The gear head of a hand-tool motor runs hot beside the operator's hands. This cover guards its open side and lets the heat out. Measured from the spindle's axis (x to the side, z up) and back from the holder's flange (y):

- Two flat bracket faces at x 24, z 52 to 62 and −52 to −62, where the brackets bend away, with M4 threads at z ±58, y 16 and 175.
- Inside: the gear head, 45 mm in radius about the axis, between y 46 and y 137 over its 20 mm of travel. Keep 10 mm clear of it.
- The rear bracket ends are at y 192. A separate flat plate will close the cover's rear.
- The unit swings between fixed parts, so stay within x 71.
- No finger may get through.
- 300 a year.

A round body calls for a round cover. It is 1 mm DC01 steel, laser-cut flat, rolled to an inside radius of 55 mm, and bent out to two flat edges that lie on the brackets. Powder coat finishes it once the rear plate is welded in.

The arc's centre sits 5 mm to the side of the spindle's axis. That leaves 15 mm to the gear head at the middle and about 12 mm near the edges, and the cover reaches only x 61.

Heat leaves through 36 slots in nine rows, 12 mm apart. Each is 6.5 mm wide, too narrow for a finger, and together they open about 53 cm². They lie over the gear head and behind it.

Four M4 screws in 4.5 mm holes hold it.

CAD program (CadQuery, mm):

```python
"""Vent cover. x and z run from the spindle's axis; y runs forward, with the holder's flange at y -46."""

from math import cos, radians, sin, tan
import cadquery as cq

SIDES = (1, -1)  # top, bottom
BRACKET_X = 24
VENT_X, VENT_R, VENT_ANGLE, VENT_BACK, VENT_FRONT = 5, 55, 64, -237, -55

VENT_SCREWS = [(y, s * 58) for s in SIDES for y in (-221, -62)]


def on_arc(x, z, r, angle):
    """Point (x, z) at an angle on the circle of radius r."""
    return x + r * cos(radians(angle)), z + r * sin(radians(angle))


a = radians(VENT_ANGLE)
# centre of the bends between the flanges and the dome: radius 1 inside, 2 outside
bend_x = BRACKET_X + 2
bend_z = (VENT_R + 2 - (bend_x - VENT_X) * cos(a)) / sin(a)

cover = (
    cq.Workplane("XZ", origin=(0, VENT_FRONT, 0))
    # inner side
    .moveTo(BRACKET_X, 64)
    .lineTo(BRACKET_X, bend_z)
    .threePointArc(
        on_arc(bend_x, bend_z, 2, 180 + VENT_ANGLE / 2),
        on_arc(bend_x, bend_z, 2, 180 + VENT_ANGLE),
    )
    .lineTo(*on_arc(VENT_X, 0, VENT_R, VENT_ANGLE))
    .threePointArc((VENT_X + VENT_R, 0), on_arc(VENT_X, 0, VENT_R, -VENT_ANGLE))
    .lineTo(*on_arc(bend_x, -bend_z, 2, 180 - VENT_ANGLE))
    .threePointArc(
        on_arc(bend_x, -bend_z, 2, 180 - VENT_ANGLE / 2),
        (BRACKET_X, -bend_z),
    )
    .lineTo(BRACKET_X, -64)
    # outer side
    .lineTo(BRACKET_X + 1, -64)
    .lineTo(BRACKET_X + 1, -bend_z)
    .threePointArc(
        on_arc(bend_x, -bend_z, 1, 180 - VENT_ANGLE / 2),
        on_arc(bend_x, -bend_z, 1, 180 - VENT_ANGLE),
    )
    .lineTo(*on_arc(VENT_X, 0, VENT_R + 1, -VENT_ANGLE))
    .threePointArc((VENT_X + VENT_R + 1, 0), on_arc(VENT_X, 0, VENT_R + 1, VENT_ANGLE))
    .lineTo(*on_arc(bend_x, bend_z, 1, 180 + VENT_ANGLE))
    .threePointArc(
        on_arc(bend_x, bend_z, 1, 180 + VENT_ANGLE / 2),
        (BRACKET_X + 1, bend_z),
    )
    .lineTo(BRACKET_X + 1, 64)
    .close()
    .extrude(VENT_FRONT - VENT_BACK)
)

for angle, arc in ((17.5, 26), (49.5, 23), (-17.5, 26), (-49.5, 23)):
    spread = 2 * tan(radians(arc / 2))
    slot = (
        cq.Workplane("YZ", origin=(VENT_R - 3, 0, 0))
        .slot2D((VENT_R - 3) * spread, 6.5, 90)
        .workplane(offset=6)
        .slot2D((VENT_R + 3) * spread, 6.5, 90)
        .loft(combine=False)
        .rotate((0, 0, 0), (0, 1, 0), angle)
    )
    for k in range(9):
        cover = cover.cut(slot.translate((VENT_X, -204 + 12 * k, 0)))

screw_holes = (
    cq.Workplane("YZ", origin=(BRACKET_X, 0, 0))
    .pushPoints(VENT_SCREWS)
    .circle(4.5 / 2)
    .extrude(1)
)
cover = cover.cut(screw_holes)

result = cover
```
